- A safety pin in a motor starter. While the door is open, it must block a sliding bolt, and so the switch handle. The shut door pushes it back and frees the bolt.
- Datum: the shut door's inner face; distances run back from it.
- Spring seat: a steel lip with a 5.8 hole, front face at 10. A coil spring, 7 outside and 6 inside, works between it and the pin's front end.
- Guide block from 15.5 to 23.5: bore 5.3, widened to 8.5 from 21 on.
- Bolt: 3 thick, from 24 to 27. It has a 9 mm eye that runs into a 5.8 slot, and slides across the pin.
- Behind: a plastic hood at 36.
- Load: 830 N from the bolt when someone forces the handle with 10 N m, on a pinion of 12 mm pitch radius.
- 1,200 a year.

Blocking and freeing come from two diameters. A 5 mm neck passes the bolt's 5.8 slot, and an 8 mm head fits its eye but not the slot.

With the door shut, the nose touches it at 0 and the head lies from 29 to 35: 2 mm behind the bolt and 1 mm before the hood. With the door open, the spring moves the pin 8 mm forward, until the head meets the floor of the guide's wide bore. It then stands from 21 to 27 and fills the bolt's whole thickness.

The forced bolt pushes 3.25 mm behind the middle of the head's seat. If the neck takes all of that, the stress is 830 × 3.25 / 12.3 = 220 MPa, which free-cutting steel bears.

A groove 4 in diameter, 2 mm behind the nose, takes a standard clip as the spring's front seat. Both ends are chamfered 0.5.

The pin is all round, so it is turned from 8 mm bright bar in one setting, with the head left as drawn, then zinc plated.

The model, in CadQuery:

```python
"""Door pin. From the shut door's outer face, 2 mm in front of the brief's datum, back along z."""

import cadquery as cq

PLATE_T = 2  # doors, walls, shelves and mounting plates
PIN_GROOVE_D, PIN_GROOVE_W = 4, 0.75  # for DIN 6799 4
DOOR_PIN_D = 8
DOOR_PIN_NECK_D = 5
DOOR_PIN_CLIP, DOOR_PIN_HEAD, DOOR_PIN_CONE = 4, (31, 37), 0.5  # behind the door's outer face; it ends in front of the breaker's hood

pin = (
    cq.Workplane("XY", origin=(0, 0, PLATE_T))
    .circle(DOOR_PIN_NECK_D / 2)
    .extrude(DOOR_PIN_CLIP - PLATE_T)
    .faces(">Z")
    .workplane()
    .circle(PIN_GROOVE_D / 2)
    .extrude(PIN_GROOVE_W)
    .faces(">Z")
    .workplane()
    .circle(DOOR_PIN_NECK_D / 2)
    .extrude(DOOR_PIN_HEAD[0] - DOOR_PIN_CLIP - PIN_GROOVE_W)
    .faces(">Z")
    .workplane()
    .circle(DOOR_PIN_D / 2)
    .extrude(DOOR_PIN_HEAD[1] - DOOR_PIN_HEAD[0])
    .faces("<Z or >Z")
    .edges()
    .chamfer(DOOR_PIN_CONE)
)

result = pin
```
